This housing stands inside a vacuum pump's spinning rotor and carries the motor and the upper bearing. Heights are from its seat on the base.

- **Base:** 64 mm H7 register, 4 mm deep; three 4.5 mm holes on a 56 mm circle, from 10°.
- **Motor core:** steel, 48.09 mm across, from 29 to 54 mm, with a 2.5 mm wire snap ring below. End windings, 42 mm across, reach 63 mm.
- **Bearing:** 28 x 8 mm, underside at 69 mm, floating in two 28 x 1.5 mm O-rings with 0.1 mm end play.
- **Bearing cover:** 44 mm across, seated at 77 mm, with three 3.4 mm holes on a 37 mm circle from 0° and gas channels midway between them.
- **Rotor:** 68 mm bore.

The spindle, 22 mm across its magnet, is lowered in from above. A 5 g bump puts 80 N up on the cover or 20 N down on the housing. Purge nitrogen must get past the bearing. Fore-vacuum, up to 100 °C, 300 a year.

Motor and bearing share one turned piece of 6061-T6, which also carries the motor's heat down to the base. Outside it is 64 mm, leaving 2 mm to the rotor.

- **Core:** the 48 mm bore is 0.09 mm smaller than the core. At 130 °C it grows 48 × 23.6e-6 × 110 = 0.12 mm, so the core drops in against a ledge at 54 mm. A groove below takes the snap ring.
- **Wall:** 8 mm round the core, which leaves 2 mm on each side of the M4 threads in the foot.
- **Bearing seat:** 28.1 mm, so the bearing floats 0.05 mm all round. Its O-rings lie in two 30.6 mm grooves, which squeeze the 1.5 mm cord into 1.3 mm.
- **Shoulder:** at 68.9 mm, which sets the 0.1 mm end play under the cover. Its 25 mm hole passes the 22 mm spindle and still catches the outer ring.
- **Purge:** three 3.3 mm holes run past the bearing, between the cover's M3 threads.

CAD program (CadQuery, mm):

```python
"""Motor housing."""

import cadquery as cq

EDGE, FINE = 0.5, 0.3  # chamfers
FIT = 0.01
PIPE = 9.728  # G1/8
TAP_DRILL = {3: 2.5, 4: 3.3, 5: 4.2, 6: 5, PIPE: 8.8}
TAP_ROOM = 2  # drilled beyond a thread
SMALL_GLAND_W = 2
PLATE_H = 15
BASE_Z = PLATE_H
HOUSING_D, HOUSING_SEAT = 64, 28
HOUSING_SCREWS = (28, 3, 10)
DEEP_THREAD = 11
UPPER = dict(z=112, bore=12, d=28, h=8, ball=4.8, inner_land=17.1, outer_land=23.2)  # bearing 6001
UPPER_Z = UPPER["z"]
FLOAT, END_PLAY = 0.1, 0.1  # what lies in damping rings is this much clear of the metal
DAMPERS, DAMPER_ROOM = (2, 6), 1.3  # heights over a bearing's underside; the rings are squeezed 13%
SEAT_D, DAMPER_D = UPPER["d"] + FLOAT, UPPER["d"] + 2 * DAMPER_ROOM
COLLAR_Z = UPPER_Z + UPPER["h"]
COVER_SCREWS = (18.5, 3, 0)
BYPASS = (18.5, 3, 60)
BYPASS_D = 3.3
CORE_D = 48
CORE_H = 25
CORE_Z = 72
SNAP_WIRE = 2.5
SNAP_GROOVE = 2.65
END_TURN_H = 9
HOUSING_Z, SHOULDER_D = BASE_Z + HOUSING_SEAT, 25
HOUSING_H, SHOULDER_Z = COLLAR_Z - HOUSING_Z, UPPER_Z - END_PLAY - HOUSING_Z
MOTOR_ROOM = CORE_Z + CORE_H + END_TURN_H + 3 - HOUSING_Z
CORE_TOP = CORE_Z + CORE_H - HOUSING_Z
HOUSING_R, SEAT_R, CORE_R = (HOUSING_D - FIT) / 2, SEAT_D / 2, CORE_D / 2
HOUSING_OUT = [(HOUSING_R - FINE, 0), (HOUSING_R, FINE), (HOUSING_R, HOUSING_H - 6), (HOUSING_R - 6, HOUSING_H)]
HOUSING_IN = [(SEAT_R + FINE, HOUSING_H), (SEAT_R, HOUSING_H - FINE), (SEAT_R, SHOULDER_Z),
              (SHOULDER_D / 2, SHOULDER_Z), (SHOULDER_D / 2, MOTOR_ROOM), (CORE_R - 1.5, MOTOR_ROOM),
              (CORE_R - 1.5, CORE_TOP), (CORE_R, CORE_TOP), (CORE_R, EDGE), (CORE_R + EDGE, 0)]


def disc(d, z, height):
    return cq.Workplane("XY", origin=(0, 0, z)).circle(d / 2).extrude(height)


def bores(pattern, d, z, depth):
    """Round holes on a circle (radius, count, first angle), from z upwards."""
    radius, count, start = pattern
    return cq.Workplane("XY", origin=(0, 0, z)).polarArray(radius, start, 360, count).circle(d / 2).extrude(depth)


housing = (
    cq.Workplane("XZ")
    .polyline(HOUSING_OUT + HOUSING_IN)
    .close()
    .revolve(360, (0, 0, 0), (0, 1, 0))
)

# grooves for the damping rings and the snap ring
for z in DAMPERS:
    housing = housing.cut(disc(DAMPER_D, UPPER_Z - HOUSING_Z + z - SMALL_GLAND_W / 2, SMALL_GLAND_W))
housing = housing.cut(disc(CORE_D + SNAP_WIRE, CORE_Z - HOUSING_Z - SNAP_GROOVE, SNAP_GROOVE))

# threads in the underside, holes through the top
housing = (
    housing
    .cut(bores(HOUSING_SCREWS, 4, 0, DEEP_THREAD))
    .cut(bores(HOUSING_SCREWS, TAP_DRILL[4], 0, DEEP_THREAD + TAP_ROOM))
    .cut(bores(COVER_SCREWS, 3, MOTOR_ROOM, HOUSING_H - MOTOR_ROOM))
    .cut(bores(BYPASS, BYPASS_D, MOTOR_ROOM, HOUSING_H - MOTOR_ROOM))
)

result = housing
```
